At the top of a vibratory bowl, round parts 10 mm across and 6 mm high leave a spiral track and must reach a tube in single file. Design the ledge they travel on. One bowl runs clockwise, the other is its mirror image; 40 ledges a year in all.

Datum: the bowl's centre, seen from above on the clockwise bowl. The ledge rests on the wall's top, radius 140 mm, from 155 to about 108 degrees. From there on it lies outside the wall. It is also welded to what stands under it beyond the wall, level with the wall's top: upright ribs at 114, 81 and 48 degrees, and an upright plate that crosses beneath it near 20 degrees. The track arrives at 155 degrees, between radii 118.4 and 138.4. A fence on the ledge guides the parts along its inner face, radius 155 about (12, 20). A kerb 5 mm high on the ledge's inner edge, from about 149 to 70 degrees, leads them outward from the track's radius. The tube's mouth is at (162, 19), facing +y. Surplus parts must fall inward before it. The ledge twists 0.2 degrees each way at 100 Hz. Its surface sets the height of gauges above it, to a few tenths.

The ledge has to take a track 20 mm wide and end up carrying one row. So it is a crescent: an outer circle of radius 158.5 about (12, 20), which leaves a margin outside the fence, and an inner one of 134 about (22, 16). It is about 36 mm wide where the track arrives and 14.6 at the end, y = 20, 1 mm short of the tube.

A bite of 20 mm radius, at 24 degrees about the fence's centre (29 about the bowl's), does the sorting. It leaves 8 mm beside the fence. A part against the fence has its centre 5 mm out and stays on; one in a second row has its centre at 15 mm and tips off.

It is laser-cut from 1.52 mm stainless 304. Flat on both faces, the same blank turned over serves the mirrored bowl. The surface is brushed and left bare, since a coating's uneven thickness would shift the gauge heights.

The part in CadQuery (millimetres):

```python
"""Outlet plate."""

from math import cos, radians, sin
import cadquery as cq

GA16 = 1.52


def polar(radius, angle):
    a = radians(angle)
    return (radius * cos(a), radius * sin(a))


PART_D = 10
TRACK_X = 80
BOWL_X = 242
BOWL_R = 140
SPIRAL_END = 155
PAN_R = 190
OUTLET_AT, OUTLET_INNER = (12, 20), (22, 16, 134)
FENCE_R = BOWL_X - TRACK_X - OUTLET_AT[0] + PART_D / 2 + GA16  # centres a part on the drop tube
SCALLOP_ANGLE = 24
SCALLOP_R = 20
SCALLOP_LEDGE = 8


def make_outlet_plate():
    inner = cq.Workplane("XY").moveTo(*OUTLET_INNER[:2]).circle(OUTLET_INNER[2]).extrude(GA16)
    scallop = (
        cq.Workplane("XY")
        .center(*OUTLET_AT)
        .moveTo(*polar(FENCE_R - GA16 - SCALLOP_LEDGE - SCALLOP_R, SCALLOP_ANGLE))
        .circle(SCALLOP_R)
        .extrude(GA16)
    )
    outline = (
        cq.Workplane("XY")
        .polyline([
            (0, OUTLET_AT[1]),
            (PAN_R, OUTLET_AT[1]),
            (PAN_R, PAN_R),
            (-PAN_R, PAN_R),
            polar(PAN_R, SPIRAL_END),
            polar(BOWL_R / 2, SPIRAL_END),
        ])
        .close()
        .extrude(GA16)
    )
    return (
        cq.Workplane("XY")
        .moveTo(*OUTLET_AT)
        .circle(FENCE_R + 2)
        .extrude(GA16)
        .cut(inner)
        .cut(scallop)
        .intersect(outline)
    )


result = make_outlet_plate()
```
